- Keeps a battery pack in place on a tray, also when the base is carried on end.
- Datum: tray surface (z = 0), under the pack's centre.
- Pack: 90 (x) x 136 (y) x 58 mm, 1.1 kg, upper long edges rounded to 9 mm. It rests on foam, with its top at z = 62.2.
- Foam pads on top, 46 x 24 x 6 mm at y ±51, are to be squeezed by 30%.
- Pack leads, 3.5 mm thick, leave the front face at z = 44, close to the centreline.
- Tray: M4 studs at x ±15, y ±79, 10 mm high.
- Room: circuit boards begin at y ±88; a rail stands at x = -54.
- Load: 11 N in any direction.
- Indoors; 5 a year, and taken off often.

With only 11 N to hold, fit matters more than strength. The strap is laser-cut from 1.5 mm 5052-H32 sheet and bent on a brake, which needs no special tooling.

Its top lies 66.4 mm above the tray, 4.2 mm above the pack, so a 6 mm pad is squeezed by 30%. The legs leave 0.7 mm beside the pack. Their 16 mm feet end 1.8 mm short of the boards.

The legs stop the pack along y. Along x, a 30 mm wide tab is bent down at each end. The tabs are 19 mm long: they reach 4 mm past the pack's rounded edge onto its flat side, and end 3 mm above its leads.

The 50 mm width leaves room for two studs in each foot. The top has four windows of 14 x 34 mm.

CAD program (CadQuery, mm):

```python
"""Battery strap."""

import cadquery as cq

CLEAR = {3: 3.4, 4: 4.5, 6: 6.6, 8: 9}  # clearance holes
BATTERY = (90, 136, 58)
STRAP_W, STRAP_T, STRAP_R, STRAP_FOOT, STRAP_PLAY, STRAP_HOLES, STRAP_WINDOW = 50, 1.5, 1.5, 16, 0.7, (30, 79), (14, 34)
STRAP_TAB_W, STRAP_TAB_L = 30, 19
FOAM_GAP = 4.2


def band(plane, points, width):
    """A band, centred on the plane, with its outline through (x, y) or (x, y, corner radius)."""
    body = (
        cq.Workplane(plane)
        .workplane(offset=-width / 2)
        .polyline([p[:2] for p in points])
        .close()
        .extrude(width)
    )
    for x, y, radius in (p for p in points if len(p) == 3):
        corner = body.plane.toWorldCoords((x, y, width / 2)).toTuple()
        body = body.edges(cq.selectors.NearestToPointSelector(corner)).fillet(radius)
    return body


STRAP_TAB_INSIDE, STRAP_INSIDE, STRAP_H = BATTERY[0] / 2 + STRAP_PLAY, BATTERY[1] / 2 + STRAP_PLAY, BATTERY[2] + 2 * FOAM_GAP
STRAP_WINDOWS = [(x, y) for x in (-11, 11) for y in (-21, 21)]

y, t, r, end = STRAP_INSIDE, STRAP_T, STRAP_R, STRAP_INSIDE + STRAP_T + STRAP_FOOT
half = [(y, STRAP_H, r), (y, 0, r + t), (end, 0), (end, t), (y + t, t, r), (y + t, STRAP_H + t, r + t)]
x, low = STRAP_TAB_INSIDE, STRAP_H + t - STRAP_TAB_L
tab = [(x, STRAP_H, r), (x, low), (x + t, low), (x + t, STRAP_H + t, r + t)]

strap = band("YZ", half + [(-u, *rest) for u, *rest in half[::-1]], STRAP_W)
strap = strap.union(band("XZ", tab + [(-u, *rest) for u, *rest in tab[::-1]], STRAP_TAB_W))

holes = (
    cq.Workplane("XY")
    .rarray(STRAP_HOLES[0], 2 * STRAP_HOLES[1], 2, 2)
    .circle(CLEAR[4] / 2)
    .extrude(STRAP_H + t)
)
window_sketch = cq.Sketch().push(STRAP_WINDOWS).rect(*STRAP_WINDOW).reset().vertices().fillet(3)
windows = cq.Workplane("XY").placeSketch(window_sketch).extrude(STRAP_H + t)

result = strap.cut(holes).cut(windows)
```
